The lower rear corner of a model yacht's mainsail is pulled aft along the boom with about 2.5 N, through a 2 mm eyelet with a 4.5 mm flange. The sail is polyester cloth 0.1 mm thick; from the corner its foot runs forward almost level and its rear edge rises at about 80 degrees to the foot, and the eyelet sits 6.8 mm forward of the corner and 5.5 mm above it. Reinforce this corner so that the eyelet doesn't tear out or pucker the sail, without making it stiff. Sixty sails a year get wet, folded and dried.

One ply under a 2 mm eyelet has 0.2 mm² to bear on, or 12.5 MPa at 2.5 N. A second ply of the same cloth halves that. The same coated polyester also stretches and folds with the sail, where a plastic plate would leave a hard edge.

I make the patch a sector of 38 mm radius round the corner, trimmed to the sail's own foot and rear edge. The pull fans out from the eyelet, and by the time it reaches the arc it is spread over some 54 mm of cloth, so there is no sharp step that would pucker. The round edge also has no corner out in the sail that could peel when it is folded.

It is cut flat and taped to the sail's corner laid flat. Both are limp and bend together as the wind fills the sail to either side, so it doesn't flatten the belly; the program draws it filled, on a radius of 700 mm. A 2 mm hole lines up with the one in the sail, and the eyelet then clamps both plies.

CAD program (CadQuery, mm):

```python
"""Main clew patch, curved as the wind fills the sail. x runs aft from the mast's axis and z up from the deck's edge; the sail's corner is at x 274, z 50."""

from math import sqrt
import cadquery as cq

MAST_TOP = 1088
GOOSE_Z = 36
PIN_R = 9.5
BAND_EYE = 5
MAIN_RISE = 1
MAIN_BANDS = {"tack": 9, "vang": 74, "adjuster": 79, "clew": 258}  # from the gooseneck's pin
CLOTH = 0.1
TIE_REACH = 10
EYELET_D = 2
MAIN_CAMBER, MAIN_LUFF, MAIN_TACK_Z = 700, 5, 45
MAIN_LEECH = [(274, 50), (242, 230), (195, 400), (145, 560), (93, 730), (46, 900), (14, 1045)]  # aft of the mast, height
PATCH_R = {"tack": 30, "clew": 38, "head": 40}

MAIN_SPAR = cq.Location((PIN_R, 0, GOOSE_Z), (0, 1, 0), -MAIN_RISE)  # from the gooseneck's pin, x along the boom
TIE_RISE = BAND_EYE + TIE_REACH  # from a boom's axis to the eye of a sail's corner


def camber_centre(chord, radius):
    luff, clew = chord
    return (luff + clew) / 2, sqrt(radius ** 2 - ((clew - luff) / 2) ** 2)


corner = "clew"
point = MAIN_LEECH[0]
layer = 1

eye_x, _, eye_z = (MAIN_SPAR * cq.Location((MAIN_BANDS[corner], 0, TIE_RISE))).toTuple()[0]
inner = MAIN_CAMBER + layer * CLOTH

outline = (
    cq.Workplane("XZ")
    .moveTo(*MAIN_LEECH[0])
    .spline(MAIN_LEECH[1:], includeCurrent=True)
    .lineTo(MAIN_LUFF, MAIN_LEECH[-1][1])
    .lineTo(MAIN_LUFF, MAIN_TACK_Z)
    .close()
    .extrude(60, both=True)
)

patch = (
    cq.Workplane("XZ")
    .moveTo(*point)
    .circle(PATCH_R[corner])
    .moveTo(eye_x, eye_z)
    .circle(EYELET_D / 2)
    .extrude(60, both=True)
)

camber = (
    cq.Workplane("XY")
    .workplane(offset=-10)
    .moveTo(*camber_centre((MAIN_LUFF, eye_x), MAIN_CAMBER))
    .circle(inner + CLOTH)
    .circle(inner)
    .extrude(MAST_TOP)
)

result = camber.intersect(outline.intersect(patch))
```
